A floor-standing sander rests on a box-shaped cabinet. This piece closes its left or right end; the same piece turned round serves both, so 3,000 are needed a year.

Datum: outer face x = 0, mid-depth y = 0, bottom z = 0.
- It fills the height from the plinth at z = 0 to the cabinet top at z = 416.
- Front and rear panels meet it at x = 33, with their faces at y = ±220. M8 bolts along x join them, 15 mm behind those faces, at z = 50 and 366.
- M8 bolts to the plinth: x = 18, y = ±150. One M8 bolt up into the top: x = 18, y = 0.
- The top's vertical corners have a 25 mm radius; this piece should match.
- A spanner must reach the top bolt from outside. A separate cup, 63 mm wide inside, from z = 372.5 to 409, will close that opening from behind.
- Load: up to 500 N downward. Indoors, dusty, knocked by feet and trolleys.

The load is small and the piece is large, so I use 1.5 mm DC01 sheet, laser cut, flanged and powder coated. The 25 mm corners are rolled in the same sheet; they carry the wall round to x = 33 and stiffen it upright.

There the sheet turns inward in 28 mm flanges, which give the panels a flat face to bolt against. Top and bottom have 32 mm lips for the plinth and top bolts. The lips are 370 mm long in a depth of 440, so they end 10 mm before the corner curves begin, and relief slots free their ends for folding.

All bolt holes are 9 mm. The spanner opening is 60 x 32 mm, from z = 374 to 406, just inside the cup and right under the top bolt. The hole pattern is symmetrical about mid-depth, so one piece fits both ends.

CAD program (FreeCAD, mm):

```python
"""Cabinet side."""

import math

import FreeCAD as App
import Part
from FreeCAD import Vector

THIN = 1.5
CAB_W, CAB_D, CAB_R = 462, 440, 25
PLINTH_Z = 104
SEAM_Z = 520
PANEL_W, PANEL_H = 396, SEAM_Z - PLINTH_Z
RETURN = (CAB_W - PANEL_W) / 2
FLANGE_H = 28
LIP_L, LIP_H = 370, 32
SEAM_BOLT_IN, SEAM_BOLT_Z = 15, (50, PANEL_H - 50)
LIP_BOLT_IN, PLINTH_BOLT_Y = 18, 150
RECESS_W, RECESS_H, RECESS_Z = 60, 32, PANEL_H - 26


def upright_edges(shape, x):
    """The full-height edges at the given x."""
    return [
        e for e in shape.Edges
        if e.BoundBox.ZLength > PANEL_H / 2 and abs(e.CenterOfMass.x - x) < 0.01
    ]


def tube(inset):
    """A full-height block, inset from the outside of the folded sheet."""
    block = Part.makeBox(
        RETURN - 2 * inset, CAB_D - 2 * inset, PANEL_H,
        Vector(inset, -CAB_D / 2 + inset, 0),
    )
    block = block.makeFillet(CAB_R - inset, upright_edges(block, inset))
    return block.makeFillet(2 * THIN - inset, upright_edges(block, RETURN - inset))


def relief(y, z):
    """An upright slot through the side wall, centred on y, z."""
    r = THIN / 2
    h = 3 * THIN - r
    a, b = Vector(0, y - r, z - h), Vector(0, y - r, z + h)
    c, d = Vector(0, y + r, z + h), Vector(0, y + r, z - h)
    wire = Part.Wire([
        Part.LineSegment(a, b).toShape(),
        Part.Arc(b, Vector(0, y, z + h + r), c).toShape(),
        Part.LineSegment(c, d).toShape(),
        Part.Arc(d, Vector(0, y, z - h - r), a).toShape(),
    ])
    return Part.Face(wire).extrude(Vector(THIN, 0, 0))


# Side wall with its rounded corners and the two seam flanges
opening = Part.makeBox(
    RETURN, CAB_D - 2 * FLANGE_H, PANEL_H,
    Vector(RETURN / 2, -CAB_D / 2 + FLANGE_H, 0),
)
side = tube(0).cut(tube(THIN)).cut(opening)

# Notches and bend reliefs for the top and bottom lips
for z in (0, PANEL_H):
    notch = Part.makeBox(THIN, LIP_L, 4 * THIN, Vector(0, -LIP_L / 2, z - 2 * THIN))
    side = side.cut(notch)
    for s in (-1, 1):
        side = side.cut(relief(s * (LIP_L + THIN) / 2, z))

# Lips, folded with an inside radius of THIN
bend = 2 * THIN
outer_mid = bend - 2 * THIN * math.sqrt(0.5)
inner_mid = bend - THIN * math.sqrt(0.5)
y = -LIP_L / 2
profile = Part.Wire([
    Part.LineSegment(Vector(LIP_H, y, 0), Vector(bend, y, 0)).toShape(),
    Part.Arc(
        Vector(bend, y, 0), Vector(outer_mid, y, outer_mid), Vector(0, y, bend)
    ).toShape(),
    Part.LineSegment(Vector(0, y, bend), Vector(THIN, y, bend)).toShape(),
    Part.Arc(
        Vector(THIN, y, bend), Vector(inner_mid, y, inner_mid), Vector(bend, y, THIN)
    ).toShape(),
    Part.LineSegment(Vector(bend, y, THIN), Vector(LIP_H, y, THIN)).toShape(),
    Part.LineSegment(Vector(LIP_H, y, THIN), Vector(LIP_H, y, 0)).toShape(),
])
lip = Part.Face(profile).extrude(Vector(0, LIP_L, 0))
top_lip = lip.mirror(Vector(0, 0, PANEL_H / 2), Vector(0, 0, 1))
side = side.fuse(lip).fuse(top_lip).removeSplitter()

# Recess
recess = Part.makeBox(
    THIN, RECESS_W, RECESS_H, Vector(0, -RECESS_W / 2, RECESS_Z - RECESS_H / 2)
)
recess = recess.makeFillet(2, [e for e in recess.Edges if e.BoundBox.XLength > THIN / 2])
side = side.cut(recess)

# Bolt holes
seam_holes = [
    Part.makeCylinder(
        9 / 2, 10, Vector(RETURN - 5, s * (CAB_D / 2 - SEAM_BOLT_IN), z), Vector(1, 0, 0)
    )
    for s in (-1, 1) for z in SEAM_BOLT_Z
]
top_hole = Part.makeCylinder(9 / 2, 10, Vector(LIP_BOLT_IN, 0, PANEL_H - 5))
plinth_holes = [
    Part.makeCylinder(9 / 2, 10, Vector(LIP_BOLT_IN, s * PLINTH_BOLT_Y, -5))
    for s in (-1, 1)
]
for hole in seam_holes + [top_hole] + plinth_holes:
    side = side.cut(hole)

result = side.removeSplitter()
Part.show(result)
```
